Air in the incubator's heating jacket rises at the front and returns over the chamber. This part closes the jacket's front end, so that the air turns there and doesn't escape toward the door.

All sizes are centred on the chamber's axis. The jacket's shell measures 622 × 812 mm inside. The chamber, 562 × 752 mm outside with 91 mm corner radii, is pushed in from the front after the jacket is in place, and must be able to come out again for service. Four insulation pieces, 15 mm thick, are bonded to the front of this part; there is no other load.

Chamber and jacket each rest on their undersides. From 20 to 180 °C the chamber grows by 17×10⁻⁶ per kelvin. It must not jam, and this part must not carry its weight. The circulating air is hotter than the chamber during that cycle. We need 1,500 a year.

The opening must be tight enough to hold back the air and still let the chamber slide and grow. I make it 564 × 754 mm with 92 mm corners, 1 mm clear of the chamber all round.

Hot, the chamber's top rises by 752 × 17×10⁻⁶ × 160 = 2.0 mm. The jacket is heated as well, and lifts the opening's upper edge, 784 mm above its underside, by 784 × 12×10⁻⁶ × 160 = 1.5 mm. The gap there therefore narrows by only about 0.5 mm.

The part is cut and folded from 1 mm galvanised sheet. It stays unpainted, as it is in the hot air. Cutting the opening from one sheet leaves no joints at the corners.

Only 29 mm of sheet remains beside the opening, which would be limp by itself. A 12 mm flange along each outer edge stiffens it, and laps inside the shell for welding. The flanges point backward, so the front is flat for the insulation.

The model, in FreeCAD:

```python
"""Jacket front."""

import FreeCAD as App
import Part
from FreeCAD import Vector

THIN = 1
LIP = 12
CW = 560
CH = 750
CR = 90
JW = 624
JH = 814


def trough(width, size, z, height, r):
    """A block centred on the z axis, its two lower edges along x rounded."""
    block = Part.makeBox(width, size, height, Vector(-width / 2, -size / 2, z))
    edges = [e for e in block.Edges
             if abs(e.CenterOfMass.z - z) < 0.01 and abs(abs(e.CenterOfMass.y) - size / 2) < 0.01]
    return block.makeFillet(r, edges)


def folded(size, height, t, width):
    """A bracket: its section lies in y and z, its width along x."""
    outside = trough(width, size, 0, height, 2 * t)
    inside = trough(width + 2, size - 2 * t, t, height, t)
    return outside.cut(inside)


def tray(w, d, t, height):
    """A plate on z = 0 with flanges on all four sides, by its outside sizes; the corners stay open."""
    inset = 2 * t + 0.3
    along_x = folded(d, height, t, w - 2 * inset)
    along_y = folded(w, height, t, d - 2 * inset).rotated(Vector(0, 0, 0), Vector(0, 0, 1), 90)
    return along_x.fuse(along_y).removeSplitter()


def jacket_end():
    return tray(JW - 2 * THIN, JH - 2 * THIN, THIN, LIP)


opening = Part.makeBox(CW + 4, CH + 4, 3 * THIN, Vector(-(CW + 4) / 2, -(CH + 4) / 2, -THIN))
corners = [e for e in opening.Edges if e.BoundBox.ZLength > 2 * THIN]
opening = opening.makeFillet(CR + 2, corners)

result = jacket_end().cut(opening)
Part.show(result)
```
